A 2.7 kg table robot carries its arms and head on two upright posts. This part holds the posts upright on the deck. One is needed a year. Datum: the deck's top, on the robot's centreline; x is sideways, y rearward.

- Posts: aluminium angle 10 x 10 x 1.5 mm, standing on the deck. Each has one leg facing forward at y = 14, from x = 14 to 24 on its side; the other leg runs rearward along the outer edge.
- Post holes: 3.2 mm, at x = ±18.5, 6 and 18 mm above the deck.
- Deck: 1.9 mm aluminium, open below, which may be drilled to suit.
- Loads: 27 N upward when the robot is lifted by its head; 1.5 N m fore or aft, the most that a push on the head can give before the robot tips.
- Room: y = -5 to 37 between converter cases, and 27 mm high under circuit boards.
- The posts are lowered in from above and must come out again.

The part must resist 1.5 N m in a low space, and only one is made, so I print it in PETG, standing as it does on the deck.

A block 48 mm wide, 14 deep and 23 high backs both posts. Two 2.9 mm screws hold each post; with their levels 12 mm apart, each screw sees at most 1500 / 12 / 2 = 63 N. Lifting puts 27 / 4 = 7 N across each post screw and 27 / 3 = 9 N along each deck screw.

A tail runs back to y = 33 between the posts. It is 27.6 mm wide in a 28 mm gap, so it also spaces them, and its upper edges are chamfered to lead them in. It carries the third deck screw at y = 27. If the posts are pushed forward, that screw holds at most 1500 / 27 = 56 N. Two front screws, at y = 7, hold the other way.

Two 3 mm dowels, 28 mm apart, fix the position on the deck.

The part in OpenSCAD (millimetres):

```openscad
// Spine foot. Two dowels place it on the chassis, and its tail spaces the posts. The deck's top is at z = 60 here.

$fn = 96;
eps = 0.01;

SIDES = [1, -1];  // left, right
PILOT = 2.3;  // for thread-forming 2.9 screws
SCREW_DEPTH = 10;
LEAD_IN = 0.5;
DOWEL_D = 3;  // ISO 2338
DOWEL_L = 6;
DOWEL_OUT = 1.8;
CHASSIS_Z = 60;
FOOT_SCREWS = [[8, 7], [-8, 7], [0, 27]];
FOOT_DOWELS = [for (s = SIDES) [s * 14, 4]];
POST = 10;
POST_X = 24;
POST_Y = 14;
POST_SCREW_X = 18.5;
FOOT_LEVELS = [66, 78];

top = FOOT_LEVELS[1] + 5;
tail = POST_X - POST - 0.2;
TAIL_Y = 33;
TAIL_END_Z = CHASSIS_Z + 10;
slope = atan((top - TAIL_END_Z) / (TAIL_Y - POST_Y));

// A blind hole from the origin up along z, open at its start.
module hole(d, length) {
    translate([0, 0, -eps])
        cylinder(d = d, h = length + eps);
}

// The tail's side profile, half as wide as given, with its top lowered by drop.
module tail_layer(half, drop = 0) {
    root = POST_Y - 1;  // sunk into the slab
    rotate([90, 0, 90])
        linear_extrude(2 * half, center = true)
            polygon([
                [root, CHASSIS_Z],
                [TAIL_Y, CHASSIS_Z],
                [TAIL_Y, TAIL_END_Z - drop],
                [POST_Y, top - drop],
                [root, top - drop]
            ]);
}

difference() {
    union() {
        translate([-POST_X, 0, CHASSIS_Z])
            cube([2 * POST_X, POST_Y, top - CHASSIS_Z]);

        // The tail, chamfered along both sides of its slope
        hull() {
            tail_layer(tail - LEAD_IN);
            tail_layer(tail, LEAD_IN / cos(slope));
        }
    }

    for (p = FOOT_SCREWS)
        translate([p[0], p[1], CHASSIS_Z])
            hole(PILOT, SCREW_DEPTH);

    for (z = FOOT_LEVELS, s = SIDES)
        translate([s * POST_SCREW_X, POST_Y, z])
            rotate([90, 0, 0])
                hole(PILOT, SCREW_DEPTH);

    for (p = FOOT_DOWELS)
        translate([p[0], p[1], CHASSIS_Z])
            hole(DOWEL_D + 0.1, DOWEL_L - DOWEL_OUT);
}
```
